- Small bracket inside the curved steel band that closes a cleaning robot's tail.
- The band's inner face has a radius of 420 mm about the datum axis. The tab is fixed to it for good and lies level.
- Four tabs stand on the frame's base plate, whose edge is at a radius of 412 mm. An M6 screw comes up through the plate at a radius of 398 mm and reaches 8 mm above it.
- Three more sit at the band's top and carry the rim of a water tank. Reckon with 225 N down on any one of them.
- All seven should be one piece.
- Splashed from below.
- 1,050 a year.

One shape has to serve as a screw fixing and as a support. I cut it from 6 mm S235, the band's own kind of steel, so it welds easily and is painted along with it.

The outer edge follows the 420 mm radius and meets the band along its full 30 mm width, with no gap for the weld to fill. From there the tab reaches 37 mm inward, to a radius of 383 mm, and overlaps the base plate by 29 mm.

The M6 thread goes straight into the tab, with six turns in 6 mm. A nut would have to be held from above, inside the closed tail. It is tapped after welding. In the three upper tabs the thread stays empty, which costs less than a second part.

As a support, the worst case is 225 N at the inner edge: 225 × 37 / (30 × 6² / 6) = 46 MPa. The inner corners are rounded by 4 mm.

The model, in CadQuery:

```python
"""Band tab. Welded inside a band, with its edge on the band's radius about the origin."""

import cadquery as cq

BAND_R = 422
BAND_T = 2
TAB_R = 400
TAB_T = 6

band_bore = cq.Workplane("XY").circle(BAND_R - BAND_T).extrude(TAB_T)

tab = (
    cq.Workplane("XY")
    .center(0, -TAB_R - 5)
    .rect(30, 44)
    .extrude(TAB_T)
    .edges("|Z")
    .fillet(4)
    .intersect(band_bore)
    .faces(">Z")
    .workplane(origin=(0, -TAB_R + 2, TAB_T))
    .hole(6)
)

result = tab
```
